- Links a lead screw's nut to a clevis that turns about an upright axis crossing the screw's. Datum: that crossing.
- Clevis: bushes of 14 mm bore, from 22.1 to 27 mm above and below. The scanner's arm bolts to its outer faces, 29 mm up and down; nothing may stand out there.
- Nut, on the motor side: flange 46 × 43.5 mm, pilot 29.85 × 4, four M4 bolts at (±17, ±17).
- Safety nut, on the far side: 30 mm flange with a 20 mm spigot 10.2 long. A circlip, 27 mm over its lugs, sits 7.4 mm from the flange. It must float 0.7 mm each way, then catch the load in either direction.
- The nut insulates this part, so an M4 earth terminal needs bare metal.
- Load: 2,000 N along the screw, both ways.
- 300 a year.

Two nuts meet inside this part, and the pivot passes through the same few millimetres.

It is 15 mm thick. The nut's pilot takes 4, the spigot reaches 9.5 in and may float 0.7 further: 14.2 in all. A separate 14 mm pivot pin would leave 0.5 mm beside it, so the trunnions are milled in one piece with the body, from 6061-T6.

The trunnions are 13.97 mm and end at 28.5, half a millimetre inside the clevis's faces. At the peak each bush sees 1,000/(14 × 4.6) = 15.5 MPa. The body is 44 mm high, 0.1 short of each bush flange.

A 30 mm recess, 9 deep, centres the pilot and holds the circlip. It leaves a 6 mm web with a 21 mm hole, and 7.4 less 6 gives the float of 0.7 each way.

The earth screw has its own M4 thread and an 8.2 mm spot face, masked when the rest is anodised.

The part in CadQuery (millimetres):

```python
"""Nut carrier."""

import cadquery as cq

LEAD_IN = 0.5  # chamfer at seats and spigots
PITCH = {3: 0.5, 4: 0.7, 5: 0.8}  # metric coarse threads
CLEAR = {4: 4.5, 5: 5.5, 8: 9}  # their clearance holes, ISO 273
NUT_PIVOT_D = 14
PIVOT_PLAY = 0.03  # comes off the trunnion, and is backlash at the clevis; each bush's bore is sized last, reamed H7 after pressing
CARRIER_T, CARRIER_W, CARRIER_H, CARRIER_TRUNNION = 15, 46, 44, 28.5  # the trunnions end 0.5 below the clevis's bolting faces
CARRIER_WEB_T, CARRIER_WEB_BORE = 6, 21  # the web lies between the safety nut and its circlip
NUT_BOLTS = [(y, z) for y in (-17, 17) for z in (-17, 17)]
NUT_PILOT_D = 30
EARTH_AT, EARTH_SEAT_D, EARTH_SEAT_L = (-8.5, -17.5), 8.2, 0.3  # the earth screw's own thread and spot face on the carrier, both masked in anodising
EARTH_TAP_L = 10


# both trunnions, with their lead-ins
trunnions = (
    cq.Workplane("XY")
    .circle((NUT_PIVOT_D - PIVOT_PLAY) / 2)
    .extrude(CARRIER_TRUNNION, both=True)
    .faces("<Z or >Z")
    .edges()
    .chamfer(LEAD_IN)
)

carrier = cq.Workplane("XY").box(CARRIER_T, CARRIER_W, CARRIER_H).union(trunnions)

# the nut's pilot bore and bolt holes
carrier = (
    carrier.faces("<X")
    .workplane(origin=(0, 0, 0))
    .hole(NUT_PILOT_D, CARRIER_T - CARRIER_WEB_T)
    .faces("<X")
    .edges("%CIRCLE")
    .chamfer(LEAD_IN)
    .faces("<X")
    .workplane(origin=(0, 0, 0))
    .pushPoints(NUT_BOLTS)
    .hole(CLEAR[4], CARRIER_T)
)

# the bore in the web
carrier = (
    carrier.faces(">X")
    .workplane(origin=(0, 0, 0))
    .hole(CARRIER_WEB_BORE, CARRIER_T)
    .faces(">X")
    .edges(cq.selectors.NearestToPointSelector((CARRIER_T / 2, 0, 0)))
    .chamfer(LEAD_IN)
)

# the earth screw's spot face and blind thread, drilled three pitches deeper
carrier = (
    carrier.faces(">X")
    .workplane(origin=(0, 0, 0))
    .pushPoints([EARTH_AT])
    .hole(EARTH_SEAT_D, EARTH_SEAT_L)
    .pushPoints([EARTH_AT])
    .hole(4, EARTH_TAP_L)
    .pushPoints([EARTH_AT])
    .hole(4 - PITCH[4], EARTH_TAP_L + 3 * PITCH[4])
)

result = carrier
```
